Lid for a sealed limit switch, 200,000 a year, in coolant and under 0.1 bar of water (14 N over the mouth).

Datum: middle of the housing at the height of its rim, x toward the cable end, z up. The rim's outline has corners at (-32.3, ±9.3), (-26.3, ±9.3), (-21.8, ±19.4), (24.8, ±19.4), (24.8, ±9.7) and (29, ±9.7); a wall stands at x = 29. The mouth has corners at (-23.4, ±8.5), (-20, ±16.8), (12.8, ±16.8) and (19.8, ±10.1), rounded by 2.5.

The gasket is a 1.5 mm sheet with a 0.45 mm bead round the mouth; the sheet must not be crushed, nor the bead released. M4 screws, heads 6.5 across, enter at (-28, 0) and (20.7, ±15.6). A clear lens is bonded inside: plate 29.7 x 27.6, 1.4 deep with its adhesive, with two ovals 11.7 x 6.9, long across, at x = -9.25 and 8.25. The cover must be earthed through its screws.

Stiffness decides the material. The bead pushes up all round and only three screws hold it down. I estimate that die-cast aluminium lifts 0.05 mm between them; polycarbonate, about thirty times softer, would lift about 0.35 mm, even though the bead's push fades as the cover rises. That leaves a 0.45 mm bead only 0.1 mm of squeeze, and creep would cut it further. Aluminium also earths itself through the screws, if their seats and the spacers' ends stay free of paint.

The cover is 3.9 thick, hollowed 1.7 deep over the mouth to take the lens plate, which leaves a 2.2 wall, or 2.0 under the shallow field for the ratings. Spacers 6.3 across and 1.5 high under the screws carry the clamping force metal to metal, so tightening can't crush the gasket. Two feet of the same height stand either side of the single screw at the narrow end and stop the cover rocking there.

The screw seats are sunk until 1.5 mm of metal is left, and open to the edge, so coolant drains. The windows are 12 x 7.2 at their inner end, giving the ovals at least 0.15 all round. All holes are cast. Straight sides would drag in the die, so the windows, screw holes, spacers and feet have 2° of draft. The windows widen upward, and so do the screw holes, from 4.3 to 4.5 under the heads. The feet narrow toward their ends, and so do the spacers, from 6.4 to the 6.3 that bears on the housing.

CAD program (build123d, mm):

```python
"""Cover. Its underside is at z = 0, which is 1.5 mm above the housing's rim."""

from math import radians, tan
from build123d import *

LENGTH = 68
WIDTH = 40
FOOT = 0.8
RIM_Z = 34.6
DRAFT = 1
COVER_END = 29
CAVITY = [(-23.4, 8.5), (-20, 16.8), (12.8, 16.8), (19.8, 10.1)]
COVER_SCREWS = [(-28, 0), (20.7, -15.6), (20.7, 15.6)]
GASKET, COVER_H, SCREW_SEAT, WALL = 1.5, 3.9, 1.5, 2.2
PANEL_X, PANEL_L, PANEL_W, PANEL = -3, 34, 32, 0.2
SPACER_D = 6.3  # at the spacers' ends
DIE_DRAFT = 2  # of windows, screw holes, spacers and feet
WINDOW_PITCH, WINDOW_L, WINDOW_W = 17.5, 12, 7.2
SWITCH_X = -0.5


def symmetric(half, radii):
    """A face from the corners of its +y half, each rounded by its radius."""
    with BuildSketch() as face:
        Polygon(*[(x, -y) for x, y in half], *half[::-1], align=None)
        for (x, y), r in zip(half, radii):
            if r:
                fillet([v for v in face.vertices() if abs(v.X - x) + abs(abs(v.Y) - y) < 1e-4], r)
    return face.sketch


def rim_outline(end):
    """The outline that the housing's rim, the gasket and the cover share."""
    side = WIDTH / 2 - (RIM_Z - FOOT) * tan(radians(DRAFT))
    return symmetric([(-32.3, 9.3), (-26.3, 9.3), (-21.8, side), (24.8, side), (24.8, 9.7), (end, 9.7)], [2, 3.5, 5, 4.2, 3.8, 0])


def opening(grown=0):
    """The mouth of the housing, or an outline parallel to it."""
    face = symmetric(CAVITY, [2.5] * 4)
    return offset(face, grown, mode=Mode.PRIVATE) if grown else face


def top_edges(part):
    return part.edges().group_by(Axis.Z)[-1]


with BuildPart() as cover:
    with BuildSketch():
        add(rim_outline(COVER_END + 5))
    extrude(amount=COVER_H, taper=2)
    fillet(top_edges(cover), 1.3)
    with BuildSketch(Plane.XZ) as end:  # it ends just short of the wall at x = 29
        Polygon((COVER_END - 0.2, 0), (COVER_END - 0.35, COVER_H), (-LENGTH, COVER_H), (-LENGTH, 0), align=None)
        fillet(end.vertices().sort_by(Axis.X)[-2], 1.2)
    extrude(amount=WIDTH, both=True, mode=Mode.INTERSECT)
    with BuildSketch(Plane.XY.offset(SCREW_SEAT)):  # screw seats, open to the rim
        for (x, y), (dx, dy) in zip(COVER_SCREWS, [(-5, 0), (5, -5), (5, 5)]):
            with Locations((x + dx, y + dy)):
                RectangleRounded(8.2 + 2 * abs(dx), 8.2 + 2 * abs(dy), 4)
    extrude(amount=COVER_H - SCREW_SEAT, taper=-10, mode=Mode.SUBTRACT)
    with BuildSketch():  # feet, and spacers under the screws, set the gasket's squeeze
        add(rim_outline(COVER_END))
        with Locations((-31.5, 0)), GridLocations(0, 21, 1, 2):
            Rectangle(10.8, 10.4, mode=Mode.INTERSECT)
        with Locations(*COVER_SCREWS):
            Circle(SPACER_D / 2 + GASKET * tan(radians(DIE_DRAFT)))
    extrude(amount=-GASKET, taper=DIE_DRAFT)
    with BuildSketch():
        add(opening(-0.3))
    extrude(amount=COVER_H - WALL, taper=10, mode=Mode.SUBTRACT)
    with BuildSketch(Plane.XY.offset(COVER_H)):  # field for the ratings
        with Locations((PANEL_X, 0)):
            RectangleRounded(PANEL_L, PANEL_W, 1.5)
    extrude(amount=-PANEL, mode=Mode.SUBTRACT)
    with BuildSketch(Plane.XY.offset(COVER_H - WALL)):  # windows, widening upward
        with Locations((SWITCH_X, 0)), GridLocations(WINDOW_PITCH, 0, 2, 1):
            SlotOverall(WINDOW_L, WINDOW_W, rotation=90)
    extrude(amount=WALL, taper=-DIE_DRAFT, mode=Mode.SUBTRACT)
    chamfer([e for w in cover.faces().filter_by(Plane.XY).sort_by(Axis.Z)[-2].inner_wires() for e in w.edges()], 0.5)
    with Locations(Pos(Z=-GASKET)), Locations(*COVER_SCREWS):  # screw holes, widening upward
        Cone(4.3 / 2, 4.3 / 2 + (GASKET + COVER_H) * tan(radians(DIE_DRAFT)), GASKET + COVER_H,
             align=(Align.CENTER, Align.CENTER, Align.MIN), mode=Mode.SUBTRACT)

result = cover.part
```
